We need the printed face for the stacker's small key panel. It lies on a flat, painted sheet cover, in a free area of 160 x 45 mm. Take the middle of that area as zero, x to the right and y up.

Behind it are:
- a display, 22.6 x 14, at (-27.5, 1.5)
- two round-ended keys, 12 x 15, at (29.5, -4.5) and (54.5, -4.5)
- a round-ended double key, 12 x 25, at (4, 1)
- four lamps, at (29.5, 7.5), (54.5, 7.5), (-59.5, 13) and (-59.5, -1.5), each with a ribbed 3 mm light pipe that is pressed in from the front, through the face and the cover, and has a 3.6 mm head

The keys' faces stand 1.5 mm in front of the cover and must move freely. The face must also hide six 4.2 mm standoff ends at x = -67, -10.5 and 67, y = 14 and -14. Expect gloved fingers and wiping with alcohol. 300 a year.

Polyester film stands wiping and finger wear. It is clear, and its opaque print is on the back, out of reach of fingers and alcohol. It is laser-cut, so 300 a year need no cutting die.

At 0.5 mm thick it leaves the keys 1 mm proud, enough to find by touch. The outline is 147 x 37 mm with 2.5 mm corners. It reaches 2.4 mm past the standoff ends above and below, and more at the sides, so they are covered all round.

The key openings are 0.6 mm larger than the keys, or 0.3 mm a side, and follow their round ends so that nothing rubs. The display doesn't move, so its opening is only 0.4 mm larger. The lamp holes are 3 mm, for the light pipes' ribs to grip, and the pipes' heads cover their rims. The narrowest strip, between a lamp and the key under it, is still 2.7 mm wide. There are no screw holes: adhesive tape holds the film to the cover.

The part in CadQuery (millimetres):

```python
"""Panel film."""

import cadquery as cq

film_t = 0.5
stacker_keys = dict(
    film=(147, 37), display=(-27.5, 1.5, 22.6, 14),
    keys=[(29.5, -4.5, 12, 15), (54.5, -4.5, 12, 15)], rockers=[(4, 1, 12, 25)],
    lamps=[(29.5, 7.5), (54.5, 7.5), (-59.5, 13), (-59.5, -1.5)])


def block(w, h, z, r):
    """A box over a span of z, with its upright edges rounded."""
    return (
        cq.Workplane("XY", origin=(0, 0, min(z)))
        .rect(w, h)
        .extrude(max(z) - min(z))
        .edges("|Z")
        .fillet(r)
    )


def key_openings(body, panel, depth=3):
    """Cuts the openings for a panel's keys, lamps and display."""
    u, v, w, h = panel["display"]
    body = body.cut(block(w + 0.4, h + 0.4, (-depth, depth), 0.5).translate((u, v, 0)))
    for u, v, w, h in panel["keys"] + panel["rockers"]:
        body = body.cut(
            cq.Workplane("XY")
            .center(u, v)
            .slot2D(h + 0.6, w + 0.6, 90)
            .extrude(depth, both=True)
        )
    return body.cut(
        cq.Workplane("XY").pushPoints(panel["lamps"]).circle(1.5).extrude(depth, both=True)
    )


panel = stacker_keys

result = key_openings(block(*panel["film"], (0, film_t), 2.5), panel)
```
